- Covers the outer face of a gripper's finger link, and closes the gap in the body beside the link's root as it swings from -3° to 71°. It keeps fingers and coarse dirt out.
- Datum: the link's root axis; y along the link, x outward, z across.
- Link: 25 wide, hub R8.3. Its outer face runs off the hub at x 8.3 and slopes inward by 2.9°. A pocket in this face is 18 wide, y 9 to 71, with its floor at x 0.3.
- Fixing: two 2 mm screws for plastics from behind, at y 22 and 46, reaching about 4 mm past the pocket's floor.
- Body: a slot 25.6 wide, with room of R17.8 round the root axis.
- Loads: knocks and a pushing thumb.
- 2,000 a year, in plain view.

One moulding does both jobs: a strip that fills the link's pocket, and a curved apron that turns with the link inside the body. PC-ABS is tough and looks clean as moulded.

The apron is an arc about the root axis, so its gap to the body stays the same at every angle. Its outside is R17.3, 0.5 mm inside the room, and it is 24.6 mm wide in the 25.6 mm slot. It runs on to 115° from the link's line, so that the gap stays shut when the link swings in. Its free end is always inside the body, and the mould's gate goes there, out of sight.

Apron and strip are 1.8 mm thick. A thin rib props the apron on the link's hub against a thumb. The strip stands 0.4 mm proud of the link. Two bosses reach the pocket's floor for the screws, and a small rest supports the far end.

The part in CadQuery (millimetres):

```python
"""Guard. A strip in the outer link's face, and an apron that shuts the body's slot at every angle."""

import math
import cadquery as cq

TOOL_R = 3.2
LINK_W = 25
OUTER_HUB_R = 8.3
OUTER_TAPER = 2.9
GUARD_W = 17.6
GUARD_T = 1.8
GUARD_PROUD = 0.4
GUARD_Y1 = 70.8
GUARD_FLOOR = 0.3
APRON_R = 17.3
APRON_END = 115
GUARD_SCREWS = (22, 46)
APRON_RIB = (-5.5, 8)
APRON_DRAFT = 0.05


def polar(length, angle, start=(0, 0)):
    """The point that lies so far from start, at an angle from +y toward +x."""
    return start[0] + length * math.sin(math.radians(angle)), start[1] + length * math.cos(math.radians(angle))


def outer_face(y):
    """The outer link's tapered face, which runs off its hub."""
    return OUTER_HUB_R / math.cos(math.radians(OUTER_TAPER)) - y * math.tan(math.radians(OUTER_TAPER))


def guard_joint():
    """Where the guard's apron meets the outer link's face."""
    return math.sqrt(APRON_R**2 - OUTER_HUB_R**2) * math.cos(math.radians(OUTER_TAPER)) + OUTER_HUB_R * math.sin(math.radians(OUTER_TAPER))


def apron_end():
    """The outer and inner corner of the apron's free end, which is square to the link and takes the gate."""
    x, y = polar(APRON_R, APRON_END)
    return cq.Vector(x, y), cq.Vector(math.sqrt((APRON_R - GUARD_T) ** 2 - (y + APRON_DRAFT) ** 2), y + APRON_DRAFT)


def prism(points, half, plane="XY"):
    """A polygon extruded so far to both sides of its plane."""
    return cq.Workplane(plane).polyline(points).close().extrude(half, both=True)


def apron_rib():
    """Props the apron on the link's hub."""
    low, high = APRON_RIB
    return (
        prism([(4, low + 0.2), (APRON_R, low), (APRON_R, high), (4, high - 0.2)], 1)
        .intersect(cq.Workplane().circle(APRON_R - GUARD_T / 2).extrude(1, both=True))
        .cut(cq.Workplane().circle(OUTER_HUB_R + 0.1).extrude(1, both=True))
        .cut(prism([(0, 0), (outer_face(0) + 0.1, 0), (outer_face(high) + 0.1, high), (0, high)], 1))
        .intersect(prism([(4, -0.45), (APRON_R, -0.6), (APRON_R, 0.6), (4, 0.45)], APRON_R, "XZ"))
    )


def top(y):
    """The guard's outer face, proud of the link's."""
    return outer_face(y) + GUARD_PROUD


start = guard_joint() - 2
strip = (
    prism([(top(start), start), (top(start) - GUARD_T, start), (top(GUARD_Y1) - GUARD_T, GUARD_Y1), (top(GUARD_Y1), GUARD_Y1)], GUARD_W / 2)
    .faces(">Y")
    .edges("|X")
    .fillet(TOOL_R)
)

(tip, inner), joint = apron_end(), guard_joint() - 0.25
apron = (
    cq.Workplane()
    .circle(APRON_R)
    .circle(APRON_R - GUARD_T)
    .extrude(LINK_W / 2 - 0.2, both=True)
    .intersect(
        prism(
            [
                (inner * 2 - tip).toTuple()[:2],
                (tip * 2 - inner).toTuple()[:2],
                (2 * APRON_R, joint),
                (outer_face(joint) + 0.05, joint),
                (outer_face(0) + 0.05, 0),
            ],
            LINK_W,
        )
    )
)

guard = strip.union(apron).union(apron_rib())
for y in GUARD_SCREWS:
    foot, way = cq.Vector(GUARD_FLOOR, y, 0), cq.Vector(1, 0, 0)
    boss = cq.Solid.makeCone(2.1, 2.2, top(y) - GUARD_FLOOR - 1, foot, way)
    bore = cq.Solid.makeCone(1.65 / 2, 1.55 / 2, 4.6, foot, way)
    guard = guard.union(cq.Workplane(obj=boss)).cut(cq.Workplane(obj=bore))

# a rest for its far end
rest = cq.Workplane(origin=(GUARD_FLOOR, GUARD_Y1 - 4, 0)).box(top(GUARD_Y1) - GUARD_FLOOR - 1, 1.1, 10, centered=(False, True, True))

result = guard.union(rest)
```
